Design the bearer that carries a removable tray at the back of a wheeled cabinet. It is welded between two 25 mm square steel posts whose inner faces are 135 mm apart, and on top of a 25 mm square cross tube flush with them; the tray's 6 mm floor has a tongue 130 mm wide that slides in level from behind, with two 6 mm holes for M5 screws, 110 mm apart and 35.5 mm behind the posts' front plane. The screws are driven from above and nobody can hold a nut below, a hand may press with 100 N on the tray's rear edge, 213 mm behind that plane, and 200 bearers are needed a year.

With no access for nuts, the bearer itself must hold the threads. I make it a 10 mm plate of S235, which gives an M5 thread two diameters of depth and welds straight to the frame. It is laser-cut, and its two holes are tapped through in a jig.

The plate is 135 mm wide to fill the space between the posts, and 60 mm deep, so it reaches 35 mm behind the cross tube. The screws then sit 24.5 mm in front of the rear edge, over which the tray tips. A 100 N push pulls them with 100 × 153 / 24.5 = 620 N together. The overhang bends at about 8 MPa.

CAD program (CadQuery, mm):

```python
"""Tray seat. z = 0 is its top face, and y points to the cabinet's front; the posts' front plane lies at y = -132.5."""

import cadquery as cq

TUBE = 25
REAR_POST = (80, -145)
PANEL_Y = REAR_POST[1] + TUBE / 2
TRAY_SEAT = (60, 10)
TRAY_SCREWS = (55, -168)


(wide, thick), half = TRAY_SEAT, REAR_POST[0] - TUBE / 2
x, y = TRAY_SCREWS

seat = (
    cq.Workplane("XY", origin=(0, PANEL_Y - wide / 2, -thick))
    .box(2 * half, wide, thick, centered=(True, True, False))
    .edges("|Z")
    .fillet(3)
    .faces(">Z")
    .workplane(origin=(0, 0, 0))
    .pushPoints([(-x, y), (x, y)])
    .hole(5)
)

result = seat
```
